Please design the toothed half of a belt fastening for a small indoor gantry: it presses a closed HTD 3M belt, 9 mm wide with 3 mm tooth pitch, against a clamp block so that the belt can't slip under an estimated 95 N. The block is 28 mm long and stands on a seat; measured from that seat, the belt lies between 11 and 20 mm, and the block's four 3.4 mm holes are at 7 and 24 mm, 10.5 mm to either side of its middle, for M3 x 20 screws that come through 13.2 mm of block and belt. The belt's other run passes 18 mm away on the toothed side, and two axes on each of 150 machines make 300 pieces a year.

Friction alone would depend on how hard the screws are tightened, so the plate holds the belt by its teeth. Nine grooves at 3 mm pitch, each 2 mm wide and 1.2 mm deep, share the pull: 95 / 9 = 10.6 N a tooth. They run right across the plate, so a cutter can pass straight through.

Five grooves would fit between the screws, but they are too few. The 28 mm plate also covers the belt's teeth at 9 and 12 mm to either side of the middle; without grooves of their own, these four would stand on flat metal and hold the plate about 1.2 mm off, with the other teeth out of their grooves.

The plate is milled from 6061-T6, grooved side first, and measures 28 x 25 x 6 mm. It carries the M3 threads itself, because loose nuts would be hard to hold between the two belt runs. The screws have 6.8 mm left after block and belt, so they run right through the 6 mm plate and stand out by 0.8 mm, far from the other run.

The threads lie between 9 and 12 mm from the middle, so the two outer grooves on each side cut 1.2 mm deep across their mouths. That leaves 4.8 mm of whole thread, 1.6 times the screw's diameter, which is enough for M3 in this alloy; the holes are then drilled and tapped from the plain side. The plate's lower edge stays 3 mm off the seat.

CAD program (CadQuery, mm):

```python
"""Belt grip."""

import cadquery as cq

BELT_PITCH = 3
BELT_T = 1.2
CLAMP_L = 28

result = (
    cq.Workplane("XZ", origin=(0, -BELT_T, (3 + CLAMP_L) / 2))
    .rect(CLAMP_L, CLAMP_L - 3)
    .extrude(6)
    .rarray(BELT_PITCH, 1, 9, 1)
    .rect(2, CLAMP_L)
    .cutBlind(1.2)  # grooves for the belt's teeth
    .rarray(21, 17, 2, 2)
    .circle(3 / 2)
    .cutThruAll()
)
```
